One of two side arms that hold a robot's swinging hand. It also houses a belt drive. Datum: the drive shaft's axis, at the inner face; x runs towards the hand.

- Inner face screws to the wrist housing, which has M12 threads at x -20, 6, 32 and 58, y ±62, and 8 mm dowels at x -42 and 62, y 0.
- Drive shaft bearing: 42 outside, 12 wide.
- Hand bearing at x 280: 85 outside, 13 wide. The other side arm takes all end thrust.
- Pulleys 75 across on both axes, occupying 18 to 43 from the inner face; the belt's tension roller, on an M10 stud, at (140, 19).
- The belt must be closed in against resin, yet easy to reach.
- Up to 5 kN at the hand bearing, across x.
- Three needed yearly.

It rides at the far end of an arm, so weight counts: 6061-T6, milled from plate. I make it a tray, 45 mm deep and open outward, with a 15 mm floor and a 16 mm rim. The rim surrounds the belt, and eight M6 threads in it take a flat cover.

The outline is a slot 250 wide, which goes round both pulleys and the housing's screws. Its width also makes it stiff: 5 kN on a lever of 261 mm gives about 8 MPa in the floor alone.

Both bearing seats are sunk into the floor from the open side, on thin shoulders of 3 mm and 2 mm. That is enough because no end thrust arrives here. It also means that pocket and both seats are cut in one clamping, so the two axes stay parallel and at their distance.

The dowel holes are reamed together with the housing.

The model, in build123d:

```python
"""Right cheek, the side arm. x counts from the robot's elbow axis: the drive shaft lies at x 820, the hand bearing at x 1100. The inner face is z = 0."""

from build123d import *

Z = Vector(0, 0, 1)
LOW = (Align.CENTER, Align.CENTER, Align.MIN)
PITCH_OF = {3: 0.5, 4: 0.7, 5: 0.8, 6: 1, 8: 1.25, 10: 1.5, 12: 1.75, 16: 2, 20: 2.5}  # ISO coarse threads
FREE = {3: 3.4, 4: 4.5, 5: 5.5, 6: 6.6, 8: 9, 10: 11, 12: 13.5, 16: 17.5, 20: 22}  # clearance holes
LEAD = 1  # the bearing seats are so much wider across at the mouth, by a chamfer of half this
SNUG = 0.025


def grid(xs, ys):
    return [(x, y) for x in xs for y in ys]


def both(size, middle=0):
    return (middle - size, middle + size)


def row(first, last, pitch):
    return [first + k * pitch for k in range(int((last - first) / pitch) + 1)]


def at_z(z, points):
    return [(x, y, z) for x, y in points]


FORE_LONG = 1100
STOCK = 3  # only in a default depth, which no seat of this part uses
BEVEL_X = 820
CHEEK_T, CHEEK_FLOOR, CHEEK_R, CHEEK_RIM, CHEEK_X = 45, 15, 125, 16, 840
CHEEK_BOLTS, CHEEK_DOWELS = grid(row(800, 880, 26), both(62)), grid((778, 882), [0])
CHEEK_LID_BOLTS = grid((CHEEK_X, 970, FORE_LONG), both(CHEEK_R - CHEEK_RIM / 2)) + grid((CHEEK_X - CHEEK_R + CHEEK_RIM / 2, FORE_LONG + CHEEK_R - CHEEK_RIM / 2), [0])
WRIST_IDLER = ((BEVEL_X + FORE_LONG) / 2, 19)
CROSS_CUP = 42
CROSS_BEARING_T = 12
CROSS_SHOULDER = 36
SWING_CUP = 85
SWING_BEARING_T = 13
SWING_STOP = 78


def facing(point, way):
    """A place whose z points along way."""
    return Plane(Vector(point), z_dir=way).location


def bore(points, d, way, deep):
    """Holes from the points along way."""
    if points:
        with Locations(*[facing(p, way) for p in points]):
            Cylinder(d / 2, deep, align=LOW, mode=Mode.SUBTRACT)


def through(points, d):
    """Holes through a piece that lies flat."""
    with Locations(*points):
        Hole(d / 2)


def blind_tap(points, d, way, deep):
    """Tapped holes that end in the metal: the thread, and the core hole three pitches further."""
    bore(points, d, way, deep)
    bore(points, round(d - PITCH_OF[d], 1), way, deep + 3 * PITCH_OF[d])


def seat(at, way, d, deep=STOCK + 1, inner=0):
    """A machined face or bore: its floor lies at the point, and all within d is cut away along way."""
    return dict(at=Vector(at), way=way, d=d, deep=deep, inner=inner)


def machine(seats):
    for s in seats:
        with BuildSketch(Plane(s["at"], z_dir=s["way"])) as sketch:
            Circle(s["d"] / 2)
            if s["inner"]:
                Circle(s["inner"] / 2, mode=Mode.SUBTRACT)
        extrude(sketch.sketch, s["deep"], dir=s["way"], mode=Mode.SUBTRACT)


def cheek_outline(less, z):
    with BuildSketch(Plane.XY.offset(z)) as sketch:
        with Locations(((CHEEK_X + FORE_LONG) / 2, 0)):
            SlotCenterToCenter(FORE_LONG - CHEEK_X, 2 * (CHEEK_R - less))
    return sketch.sketch


def bearing_seat(x, d, thick, shoulder):
    """From the cheek's floor, on a shoulder under the outer ring."""
    return [seat((x, 0, CHEEK_FLOOR - thick), Z, d - SNUG, thick), seat((x, 0, -0.3), Z, shoulder, CHEEK_FLOOR - thick + 0.3)]


CROSS_SEATS = bearing_seat(BEVEL_X, CROSS_CUP, CROSS_BEARING_T, CROSS_SHOULDER)
RIGHT_SEATS = bearing_seat(FORE_LONG, SWING_CUP, SWING_BEARING_T, SWING_STOP)
seats = RIGHT_SEATS
taps = []

with BuildPart() as p:
    extrude(cheek_outline(0, 0), CHEEK_T)
    extrude(cheek_outline(CHEEK_RIM, CHEEK_FLOOR), CHEEK_T, mode=Mode.SUBTRACT)
    machine(seats + CROSS_SEATS)
    for s in (seats[0], CROSS_SEATS[0]):
        with Locations((s["at"].X, 0, CHEEK_FLOOR - LEAD / 2)):
            Cone(s["d"] / 2, s["d"] / 2 + LEAD / 2, LEAD / 2, align=LOW, mode=Mode.SUBTRACT)
    through(CHEEK_BOLTS, FREE[12])
    through(CHEEK_DOWELS, 8)
    through(taps + [WRIST_IDLER], 10)
    blind_tap(at_z(CHEEK_T, CHEEK_LID_BOLTS), 6, -Z, 13)

result = p.part
```
